Each switch box has five of these cable lugs, 6,000 a year, for conductors from 6 AWG to 350 kcmil and up to 200 A. Datum: the axis of an M6 stud at the lug's seat, with the cable entering from −y.

In three places a fuse blade, 28.6 mm wide, is bolted on top at z = 10 and reaches 17.5 mm toward the cable. M6 screws come up from below at y = −16 and −36, entering 9.5 mm, or 10.5 mm in the earth lug. In those three places ribs 32.4 mm apart stand beside the lug. The cable is held by an M16 set screw tightened to about 31 N m. Copper and aluminium conductors are both used, indoors.

The outline is the same across the lug's whole width, so it is extruded in 6101-T6, a conductor alloy, and sawn to 32 mm. Drilling, tapping and tin plating follow; tin suits both cable metals.

The tang is 10 mm thick to meet the fuse, and the 9.5 mm screws stay below its top. The block starts 21 mm from the stud and clears the fuse blade's end by 3.5 mm.

The cable bore is 19 mm. Below it are 12 mm of metal, so the mounting screws stop short of the cable. Above it are 15 mm of thread for the set screw.

At 31 N m the screw presses with about 31 / (0.2 × 0.016) = 9.7 kN. The walls beside the bore are 6.5 mm thick and 30 mm long, so they carry 9700 / (2 × 6.5 × 30) = 25 MPa. The 32 mm width leaves 0.2 mm to each rib, which stops the lug turning.

The part in FreeCAD (millimetres):

```python
"""Lug."""

import FreeCAD as App
import Part
from FreeCAD import Vector

M6 = 6
M6_CLEAR = 6.6
LUG_W, LUG_H, LUG_BLOCK, LUG_TANG, LUG_SCREW, LUG_BORE, LUG_BORE_Z = 32, 46, 30, 10, -36, 19, 21.5
LUG_BOLTS = (-16, LUG_SCREW)
drilled = True

near, far = LUG_SCREW + LUG_BLOCK / 2, LUG_SCREW - LUG_BLOCK / 2
points = [(far, 0), (12, 0), (12, LUG_TANG), (near, LUG_TANG), (near, LUG_H), (far, LUG_H), (far, 0)]
section = Part.Face(Part.makePolygon([Vector(-LUG_W / 2, y, z) for y, z in points]))
lug = section.extrude(Vector(LUG_W, 0, 0))
lug = lug.makeFillet(1.5, [e for e in lug.Edges if e.BoundBox.XLength > LUG_W / 2])
if drilled:
    lug = lug.cut(Part.makeCylinder(M6_CLEAR / 2, LUG_H))
    for y in LUG_BOLTS:
        lug = lug.cut(Part.makeCylinder(M6 / 2, LUG_H, Vector(0, y, 0)))
    lug = lug.cut(Part.makeCylinder(LUG_BORE / 2, LUG_BLOCK, Vector(0, far, LUG_BORE_Z), Vector(0, 1, 0)))
    lug = lug.cut(Part.makeCylinder(8, LUG_H - LUG_BORE_Z, Vector(0, LUG_SCREW, LUG_BORE_Z)))

result = lug
Part.show(result)
```
